- Houses the impeller of a pool robot's pump. Water comes in from all sides below the impeller and leaves upward.
- Datum: the seat on the motor housing; heights run up the motor's axis.
- Seat: four ribs at 45 degrees, radius 23 to 31, and two bosses at ±21 with 3.5 cored holes, all ending at 0.
- Centring: a round boss, 22.0 across at its top (-4.5) and 22.2 at -11. The motor's 8 mm shaft comes up through it, in seals 16 across. The housing's roof is at -13.
- Impeller: 57.6 across, hub 14, blades from 28 to 48, 2,800 rpm. Aim: 16 m³/h.
- An outlet guide plugs in at 80.5. Its spigot is 60.6 across and 7 long, with a lug 4 wide and 3 deep at 45 degrees.
- An eight-sided filter cone surrounds it, 89 across flats inside at 0 and 77 at 80.
- 30,000 a year.

This is a wet, lightly loaded cup, so moulded PP serves. It comes off one core, with four slides for the windows.

The bore follows the core's draft, 60.6 mm at the rim and 58.7 at the floor. At the blades that leaves 0.8 to 1.1 mm round the impeller. A close gap needs good centring, so a spigot under the floor fits the housing's boss with about 0.2 mm on the diameter. The floor rests on the four ribs, which keep the tube square, and two screws hold it.

Four windows of 36 x 19 mm lie below the impeller. Together they open 2,740 mm², against about 2,600 mm² round the hub, so the intake doesn't throttle the pump.

The outside is 65.6 mm at the rim, which leaves more than 5 mm to the cone for the water coming down. A notch in the rim takes the guide's lug.

CAD program (CadQuery, mm):

```python
"""Pump tube. Its seat, the brief's 0, lies at z = 146 here."""

import math
import cadquery as cq

WALL = 2.5
DRAFT = 1
CLEAR_D = 4.8
TOWER_Z = 133
SEAL_D = 16
TUBE_D = 65
TUBE_Z = (146, 226.5)
TUBE_SCREW_R = 21
SEAL_BOSS_D = SEAL_D + 6.4
IMPELLER_Z = 172


def slope(degrees):
    return math.tan(math.radians(degrees))


def guide_key(grow=0):
    """The lug that keeps the flow guide from turning in the tube."""
    return (
        cq.Workplane("XY", origin=(TUBE_D / 2 - 1.5, 0, TUBE_Z[1] + 1))
        .rect(3 + 12 * grow, 4 + 2 * grow)
        .extrude(-(4 + grow), taper=DRAFT)
        .rotate((0, 0, 0), (0, 0, 1), 45)
    )


low, high = TUBE_Z
outer_r = TUBE_D / 2 + 0.3
inner_r = TUBE_D / 2 - 2.2

# spigot that centres it on the seal's boss
mouth = TOWER_Z + 2
spigot_r = SEAL_BOSS_D / 2 + 1.9
socket_r = (SEAL_BOSS_D - 0.35) / 2
mouth_r = (SEAL_BOSS_D + 0.05) / 2 + 0.5
lead_in = (mouth_r - socket_r - (low - mouth) * slope(DRAFT)) / (1 - slope(DRAFT))

tube = (
    cq.Workplane("XZ")
    .polyline([
        (SEAL_D / 2 + 2, low),
        (socket_r, low),
        (mouth_r - lead_in, mouth + lead_in),
        (mouth_r, mouth),
        (spigot_r - (low + 1 - mouth) * slope(DRAFT), mouth),
        (spigot_r - slope(DRAFT), low),
        (outer_r - (high - low) * slope(0.7), low),
        (outer_r, high),
        (inner_r - slope(0.7), high),
        (inner_r - (high + 1 - low - WALL) * slope(0.7), low + WALL),
        (SEAL_D / 2 + 2, low + WALL),
    ])
    .close()
    .revolve(360, (0, 0), (0, 1))
)

# four intake windows below the impeller
window_z = (low + 4, IMPELLER_Z - 3)
windows = (
    cq.Workplane("XY")
    .box(80, 36, window_z[1] - window_z[0])
    .edges("|X")
    .fillet(3)
    .translate((0, 0, sum(window_z) / 2))
)
tube = tube.cut(windows).cut(windows.rotate((0, 0, 0), (0, 0, 1), 90))

screw_holes = (
    cq.Workplane("XY", origin=(0, 0, low - 1))
    .pushPoints([(-TUBE_SCREW_R, 0), (TUBE_SCREW_R, 0)])
    .circle(CLEAR_D / 2)
    .extrude(5)
)
tube = tube.cut(guide_key(0.2)).cut(screw_holes)

result = tube
```
